On a servo motor, about 20 leads pass from a round cover into the connector housing on top of it. The joint has to keep out hose water, and this part seals it.

- The cover is 81 mm in diameter. Its window is 24 mm along the motor and 26 mm across, with corners of 5 mm radius and bare metal edges.
- The housing has a curved bed for the seal: 38.5 mm long, 58 mm across and 0.8 mm deep. The window's centre is 20.5 mm from the bed's front end and central across it. The housing's own opening, about 30 mm long and 52 mm across, leaves the bed as a frame 3 to 5 mm wide, and only this frame presses on the seal.
- Round the bed, metal rests on metal, which also earths the housing.
- Four M3 screws, 50° either side of the top, pull the housing down.
- The leads are up to 2 mm thick and must not chafe.
- 3,000 a year.

Because the housing seats on metal, the bed's depth sets the squeeze and the screws cannot crush the rubber. A sheet 1 mm thick in a bed of 0.8 mm is squeezed by a fifth. I use soft nitrile, which the light M3 screws can close, cut flat on a steel-rule die. It bends to the cover's curve by itself, so no mould is needed.

The strip is 38.1 mm long and spans 44° either side of the top. That fills the bed with a little room at the edges and stays inside the screws, so it needs no screw holes.

Its opening is smaller than the cover's window, 21 mm long and about 22 mm across. The rubber therefore overhangs the metal edge by 1.5 mm or more along the sides and about 0.3 mm at the window's rounded corners, and the leads rub on rubber instead of on the cut edge.

CAD program (CadQuery, mm):

```python
"""Housing gasket, drawn bent to the cover but not yet squeezed.

Z is the motor's axis and runs to the rear from the strip's front end, which lies 0.2 mm behind the bed's; X is up.
WINDOW_AT (the window's centre) and HOUSING_AT (the housing's front) are measured from the motor's flange face.
"""

import math
import cadquery as cq

BREAK = 0.2  # room between the strip and each end of the bed
BODY_D = 81
WINDOW_AT = 184.5
WINDOW_L = 24
HOUSING_AT = 163
GASKET_T = 1
GASKET_CLOCK = 44
BED_L = 38.5
BED_RIM = 1
GASKET_LIP, GASKET_WINDOW_CLOCK = 1.5, 16  # the gasket overhangs the window and guards the leads


def polar(r, degrees):
    return r * math.cos(math.radians(degrees)), r * math.sin(math.radians(degrees))


def arc_strip(inside, outside, half_angle, z=0):
    """A sector of a ring about +X."""
    return (
        cq.Workplane("XY", origin=(0, 0, z))
        .moveTo(*polar(inside, -half_angle))
        .threePointArc((inside, 0), polar(inside, half_angle))
        .lineTo(*polar(outside, half_angle))
        .threePointArc((outside, 0), polar(outside, -half_angle))
        .close()
    )


GASKET_AT, GASKET_L = HOUSING_AT + BED_RIM + BREAK, BED_L - 2 * BREAK
GASKET_WINDOW = [WINDOW_AT - GASKET_AT + side * (WINDOW_L / 2 - GASKET_LIP) for side in (-1, 1)]

inside, outside = BODY_D / 2, BODY_D / 2 + GASKET_T
window = arc_strip(inside - 1, outside + 1, GASKET_WINDOW_CLOCK, GASKET_WINDOW[0]).extrude(
    GASKET_WINDOW[1] - GASKET_WINDOW[0]
)
gasket = arc_strip(inside, outside, GASKET_CLOCK).extrude(GASKET_L).cut(window)

result = gasket
```
